- The target for a dolly's optical end-of-track sensor.
- It is carried by a horizontal arm, 30 mm wide and 78 mm long, that points sideways from a track stop. Datum: the arm's root, on its top face and centre line; x outward along the arm.
- Two M4 thumb screws enter the arm's top at x = 24 and 48.
- The sensor rides on the car and looks level along the track, square to the arm. Its beam meets the target at x = 48, 26 mm below datum.
- The beam has a 3° spread and must register from 1,000 mm away. It can wander by about 8 mm in height and 25 mm sideways.
- The floor is 102 mm below datum.
- No load except knocks in handling; it must be replaceable without tools.
- 200 a year.

The target has to hang well below the arm that carries it, so it is one piece of sheet with a single bend. A plate of 64 × 26 mm lies on the arm, with two 4.5 mm holes for the thumb screws. From its edge a finger 14 mm wide turns down, 1.5 mm clear of the arm's side, and reaches 80 mm below the arm's top.

A 14 mm finger alone is too narrow for a beam that wanders 25 mm. A cross bar is therefore cut with it, 57 mm wide and 26 mm high, from 18 to 44 mm below the arm's top. It leaves 8 mm above the beam's centre, 18 mm below, and at least 25 mm to each side.

The 1.5 mm 5052 sheet folds at a 1.5 mm inner radius without cracking, and a knocked flag can be bent back. It is laser-cut, folded once, tumbled and anodised.

The part in build123d (millimetres):

```python
"""Far flag. The origin is the brief's datum, but the arm runs out along -x; the finger hangs on the -y side, toward the car."""

from build123d import *

FLAG_ARM_W = 30
FLAG_SCREWS = (-48, -24)
FLAG_T, FLAG_X, FLAG_W = 1.5, (-80, -16), 26
FLAG_HOLE = 4.5
FAR_FLAG = (-73, -59, 80)
FAR_BAR = (18, 44)  # a bar across the finger, from this drop to that; it widens the target to 57 mm
DOWN = (Align.CENTER, Align.CENTER, Align.MAX)
CUT = Mode.SUBTRACT


def outline(*corners, plane=Plane.XZ):
    """A closed sketch. A third number chamfers that corner, or rounds it if negative."""
    area = sum(a[0] * b[1] - a[1] * b[0] for a, b in zip(corners, corners[1:] + corners[:1]))
    with BuildSketch(plane) as sketch:
        Polygon(*[c[:2] for c in corners[:: 1 if area > 0 else -1]], align=None)
        for u, v, size in (c for c in corners if len(c) == 3):
            corner = sketch.vertices().sort_by_distance((u, v, 0))[0]
            chamfer(corner, size) if size > 0 else fillet(corner, -size)
    return sketch.sketch


def slab(xs, ys, zs, mode=Mode.ADD):
    with Locations((min(xs), min(ys), min(zs))):
        Box(*(abs(b - a) for a, b in (xs, ys, zs)), align=Align.MIN, mode=mode)


def drilled(d, deep, lead_in=0):
    Cylinder(d / 2, deep, align=DOWN, mode=CUT)
    if lead_in:
        Cone(d / 2, d / 2 + lead_in, lead_in, align=DOWN, mode=CUT)


finger = FAR_FLAG
side = -1
bar = FAR_BAR

(start, end, drop), t, y = finger, FLAG_T, side * (FLAG_ARM_W / 2 + FLAG_T)
section = outline((0, 0), (y, 0, -t), (y, -drop), (y + side * t, -drop), (y + side * t, t, -2 * t), (0, t), plane=Plane.YZ.offset(start))
with BuildPart() as piece:
    slab(FLAG_X, (-FLAG_W / 2, FLAG_W / 2), (0, t))
    extrude(section, end - start)
    if bar:
        slab((start, FLAG_X[1]), (y, y + side * t), [-drop for drop in bar])
    with Locations(*[(x, 0, t) for x in FLAG_SCREWS]):
        drilled(FLAG_HOLE, t)

result = piece.part
```
